- Part of a lifting cradle: it reaches sideways from a central spine and carries one of four rests under a scrap car.
- Datum: the spine's left side face and its top face, with which the arm is flush. The spine is 160 mm deep, and its corners are rounded to 15 mm.
- An 8 mm plate lies against the spine here and is cut out round the arm.
- The rest is a 10 mm upright plate across the arm's end, with its inner face 660 mm out. It has a window of 64 × 120 mm in front of the arm's hollow, with a drain notch that reaches below the hollow's floor.
- Load: 10.1 kN downward in the plane of the rest, up to 210 mm off the arm's centre line, away from the mast. The end should sag less than 2 mm.
- A suction tube runs along the side away from the mast. Its clamp needs one M6 thread, 510 mm out and 70.6 mm below the top.
- Spilt car fluids; 60 needed a year.

This is a short cantilever with a flat plate on its end, so a hollow section, sawn square at 660 mm, does the job with two welded ends.

I choose 140 × 80 × 8 mm in S355. It is 20 mm shallower than the spine, so the weld along its underside has the spine's flat side to land on. The top has no such landing: the spine's rounded corner leaves a gap there, from about 2 mm at the inside of the arm's top wall to 15 mm at its outside. This is the side in tension, so the weld must fill that gap over the wall's full 8 mm, before the plate goes on round the arm. The bending moment is 10.1 kN × 0.665 m = 6.7 kN m. With a modulus of 109 cm³, rounded corners included, that gives 62 MPa. The load's 210 mm offset twists the arm with 2.1 kN m, which the closed section takes at about 14 MPa of shear. The end sags FL³/3EI = 0.6 mm.

The clamp's M6 thread is tapped straight into the 8 mm wall, which is deeper than the screw's diameter. It lies almost at mid-height, where bending stress is near zero, so the hole hardly weakens the arm.

The ends stay open. One closes against the spine, and the other can drain through the rest plate.

CAD program (CadQuery, mm):

```python
"""Left rear arm.

The origin lies on the spine's side face, in the middle of the arm's section, 70 below the top.
z runs outward along the arm, y up, and x away from the mast.
"""

import math
import cadquery as cq

BEAM_TOP = 1980
COLUMN_W = 120
COLUMN_X = COLUMN_W / 2
ARM_H = 140
ARM_W = 80
ARM_WALL = 8
ARM_END = 720
REAR_ARM_Y = -240
ARM_Z = BEAM_TOP - ARM_H / 2
TUBE_OFF = 18
CLAMP_SCREW = 14
TUBE_TAIL = -130
TUBE_TAIL_Z = 1825
TUBE_FALL = 1.5
REAR_TUBE_Y = REAR_ARM_Y - ARM_W / 2 - TUBE_OFF
RISER = 66
ARM_CLAMP_X = 570
TEE_Y = REAR_TUBE_Y - RISER * math.sin(math.radians(TUBE_FALL))


def tan(degrees):
    return math.tan(math.radians(degrees))


def box_section(width, depth, wall, length):
    """Hot-finished hollow section, EN 10210."""
    outer = (
        cq.Workplane("XY")
        .box(width, depth, length, centered=(True, True, False))
        .edges("|Z")
        .fillet(1.5 * wall)
    )
    inner = (
        cq.Workplane("XY")
        .box(width - 2 * wall, depth - 2 * wall, length, centered=(True, True, False))
        .edges("|Z")
        .fillet(0.5 * wall)
    )
    return outer.cut(inner)


def facing(point, way):
    """A plane at the point whose z looks along the way."""
    return cq.Plane(origin=point, xDir=(0, 1, 0), normal=way)


LEFT = (-1, 0, 0)
RIGHT = (1, 0, 0)


def tube_z(y):
    """Height of the suction line beside the spine: it falls toward the mast."""
    return TUBE_TAIL_Z + (TUBE_TAIL - y) * tan(TUBE_FALL)


REAR_TUBE_Z = tube_z(TEE_Y) + RISER * math.cos(math.radians(TUBE_FALL))


def arm_holes(z):
    """The hole for the pipe clamp, as (point, way, thread), in either side of an arm: first at +x, then at -x. This arm takes the first."""
    return [
        ((ARM_W / 2, z + CLAMP_SCREW - ARM_Z, ARM_CLAMP_X - COLUMN_X), LEFT, 6),
        ((-ARM_W / 2, z + CLAMP_SCREW - ARM_Z, ARM_CLAMP_X - COLUMN_X), RIGHT, 6),
    ]


REAR_ARM_HOLES = arm_holes(REAR_TUBE_Z)
width = ARM_W
depth = ARM_H
wall = ARM_WALL
length = ARM_END - COLUMN_X
holes = REAR_ARM_HOLES[:1]

tube = box_section(width, depth, wall, length)
for point, way, d in holes:
    tube = tube.cut(cq.Workplane(facing(point, way)).circle(d / 2).extrude(wall + 1))

result = tube
```
